- Two of these hold the cargo floor of a delivery robot above its deck; 600 a year.
- Datum: centre line, mid-length, top of the deck.
- The deck is 4 mm aluminium. The frame carries it from 137 ahead to 166 behind; beyond that it overhangs. It has an opening of x ±109, from 103 ahead to 97 behind, through which the battery is lifted.
- The cargo floor is a 3 mm aluminium sheet, 438 wide, whose underside lies 30 above the deck. Leads and screw heads fill the gap elsewhere.
- Floor and deck have matching M4 points at x ±125, 175 ahead and 175 behind.
- Load: 345 N spread over the floor, three times that on a sill.
- Room lengthwise: from 320 ahead to 199 behind.
- Spilled cleaning fluid may reach it.

The gap is 30 mm, and 30 x 30 slot profile is sold in that size, so the beam needs only sawing and two holes. A bent channel would need a program and a brake for the same job. Such profile is commonly sold anodised, which helps against cleaning fluid.

At x 125 the beam covers 110 to 140, so it stands 1 mm outside the battery opening and rests on deck along its whole length. It is 505 long, from 310 ahead to 195 behind, and supports the floor nearly from end to end. The sheet then spans 220 mm between the beams and overhangs 79 mm at each side.

On a sill each beam takes about 520 N, which is nothing for this section in compression. Its front 173 mm stand on overhanging deck, so there it also bends: 520 x 173 / 505 = 178 N at a mean lever of 87 mm make 15 N m. With a section modulus of about 2.4 cm3 that is 6 MPa, even without the deck's help, and 6063-T6 profile yields at about 170 MPa. The 4.5 mm holes go right through, so one long M4 screw at each point clamps floor, beam and deck together.

CAD program (FreeCAD, mm):

```python
"""Floor beam, drawn about its own long axis, which lies 125 beside the robot's centre line and 15 above the deck; y = 0 is the robot's mid-length, and -y is ahead."""

import FreeCAD as App
import Part
from FreeCAD import Vector

ENDS = (-1, 1)  # front, rear
PROFILE, PROFILE_SLOT, PROFILE_LIP, PROFILE_CORE = 30, 8.2, 2.1, 12
BEAM_YS = (-310, 195)
FLOOR_SCREW_Y = 175
TAP_DRILL = {2: 1.6, 3: 2.5, 4: 3.3, 5: 4.2, 6: 5.0, 8: 6.8}


def holes(places, d):
    return [Part.makeCylinder(d / 2, PROFILE, Vector(x, y, -PROFILE / 2)) for x, y in places]


def profile_bar(y, length):
    """Slot profile 30 x 30, slot 8."""
    face, lip, core = PROFILE / 2, PROFILE / 2 - PROFILE_LIP, PROFILE_CORE / 2
    half = [(face, PROFILE_SLOT / 2), (lip, PROFILE_SLOT / 2), (lip, 8.25), (core + 3.5, 8.25), (core, 4.75)]
    bar = Part.makeBox(PROFILE, length, PROFILE, Vector(-face, y, -face))
    bar = bar.makeFillet(2, [e for e in bar.Edges if e.Length > PROFILE + 1])

    outline = half + [(x, -z) for x, z in half[::-1]]
    points = [Vector(x, y, z) for x, z in outline]
    slot = Part.Face(Part.makePolygon(points + points[:1])).extrude(Vector(0, length, 0))
    for i in range(4):
        bar = bar.cut(slot.rotated(Vector(0, 0, 0), Vector(0, 1, 0), 90 * i))
    return bar.cut(Part.makeCylinder(TAP_DRILL[8] / 2, length, Vector(0, y, 0), Vector(0, 1, 0)))


beam = profile_bar(BEAM_YS[0], BEAM_YS[1] - BEAM_YS[0])
for hole in holes([(0, end * FLOOR_SCREW_Y) for end in ENDS], 4.5):
    beam = beam.cut(hole)

result = beam
Part.show(result)
```
